On top of a robot's mast a camera pans 170 degrees each way, and this part joins it to the gearmotor. Heights are from the mast plate's top. The motor's 12 mm shaft, with a flat, ends at 24 mm. An index disc, 115 mm across and 2 mm thick, has its underside at 6 mm and three M3 screws on a 29 mm circle. The camera's clamp collar has a 20 mm bore, sits from 26 to 42 mm, and is locked by one M5 screw at its mid-height, on the camera's right. A fixed 6 mm stop pin stands 25.9 mm from the axis, 135 degrees to the left of straight ahead, and rises 5 mm; something here must meet it at both ends of travel. The motor gives at most 1.2 N m, and a knock of 100 N can strike the lens 106 mm up. Five a year.

One turned piece links shaft, disc and collar, so all three run true to one bore. It is 6061 bar with a 12 mm reamed bore and a 20 mm outside.

A 38 mm flange, 5 mm thick, carries the disc. It starts 1 mm above the mast plate and has room for the three M3 threads. A hole reamed into its edge takes a 3 mm dowel, which sticks out far enough to meet the fixed pin. At 1.2 N m the two touch with only about 47 N.

An M4 set screw, 10 mm above the flange, bears on the shaft's flat. Higher up, a milled flat 1 mm deep takes the collar's M5 screw. It stops the collar from turning, and any burr stays below the round surface, so the collar still slides off.

The 100 N knock gives 9 N m at the set screw's hole, the weakest place, or about 17 MPa in the 20 by 12 mm tube.

CAD program (build123d, mm):

```python
"""Pan spindle.

z = 0 is the disc's underside, 6 mm above the mast plate's top, and the camera looks toward -y.
DISC_Z, SPINDLE_SET_Z and COLLAR_Z are heights from the floor; the mast plate's top is at 622.
"""

import math
from build123d import *

def polar(radius, degrees, about=(0, 0)):
    return about[0] + radius * math.cos(math.radians(degrees)), about[1] + radius * math.sin(math.radians(degrees))


def circle_of(radius, count, start=0, about=(0, 0)):
    return [polar(radius, start + k * 360 / count, about) for k in range(count)]


PAN_SHAFT = 12
DISC_Z = 628
DISC_SCREWS = circle_of(14.5, 3, 60)
SPINDLE_D = 20
SPINDLE_FLANGE = (38, 5)
SPINDLE_SET_Z = 638
COLLAR_Z = 648
COLLAR_T = 16
PAN_STOP_BEARING = 45
PAN_PIN = (3, 16)
PAN_PIN_DEPTH = 7
PIN_GRIP = 0.02
_high = COLLAR_Z + COLLAR_T - DISC_Z
SPINDLE_TURN = [(PAN_SHAFT, -SPINDLE_FLANGE[1], 0.5), (SPINDLE_FLANGE[0], -SPINDLE_FLANGE[1], 0.3), (SPINDLE_FLANGE[0], 0, 0.3), (SPINDLE_D - 0.03, 0, 0), (SPINDLE_D - 0.03, _high, 0.8), (PAN_SHAFT, _high, 0.5)]
X = Vector(1, 0, 0)


def facing(way, *points):
    """Locations at the points, with z along way: out of a hole, or toward a screw's head."""
    return [Plane(point, z_dir=way).location for point in points]


def chamfered(section):
    """The (radius, height) corners of a turned section."""
    corner, points = [Vector(d / 2, z) for d, z, _ in section], []
    for k, (_, _, edge) in enumerate(section):
        near = (corner[k - 1], corner[(k + 1) % len(corner)])
        points += [corner[k] + (n - corner[k]).normalized() * edge for n in near] if edge else [corner[k]]
    return [(p.X, p.Y) for p in points]


def half_section(section):
    return Face(Wire.make_polygon([(r, 0, z) for r, z in chamfered(section)]))


def cutter(*steps):
    """Cuts a hole of (diameter, depth) steps at each current location."""
    section = [(0, 0, 0), *[(d, -depth, 0) for d, depth in steps]]
    if steps[-1][0]:
        section.append((0, -steps[-1][1], 0))
    add(Solid.revolve(half_section(section), 360, Axis.Z), mode=Mode.SUBTRACT)


def drilled(d, depth):
    cutter((d, 0), (d, depth))


def reamed(d, depth):
    """A blind dowel hole over its drill's point."""
    core = round(d - 0.2, 1)
    cutter((d, 0), (d, depth), (core, depth), (core, depth + 1), (0, depth + 1 + 0.3 * core))


PAN_PIN_SEAT = Rot(0, 0, PAN_STOP_BEARING) * facing(-X, (-SPINDLE_FLANGE[0] / 2, 0, -SPINDLE_FLANGE[1] / 2))[0]

with BuildPart() as spindle:
    revolve(half_section(SPINDLE_TURN), Axis.Z)
    with Locations(*DISC_SCREWS):
        drilled(3, SPINDLE_FLANGE[1])  # M3
    with Locations(*facing(X, (SPINDLE_D / 2, 0, SPINDLE_SET_Z - DISC_Z))):
        drilled(4, SPINDLE_D / 2)  # M4
    with Locations(PAN_PIN_SEAT):
        reamed(PAN_PIN[0] - PIN_GRIP, PAN_PIN_DEPTH)
    with Locations((1 - SPINDLE_D / 2, 0, COLLAR_Z - DISC_Z + 3)):
        Box(2, SPINDLE_D, 10, align=(Align.MAX, Align.CENTER, Align.MIN), mode=Mode.SUBTRACT)  # flat for the collar's screw

result = spindle.part
```
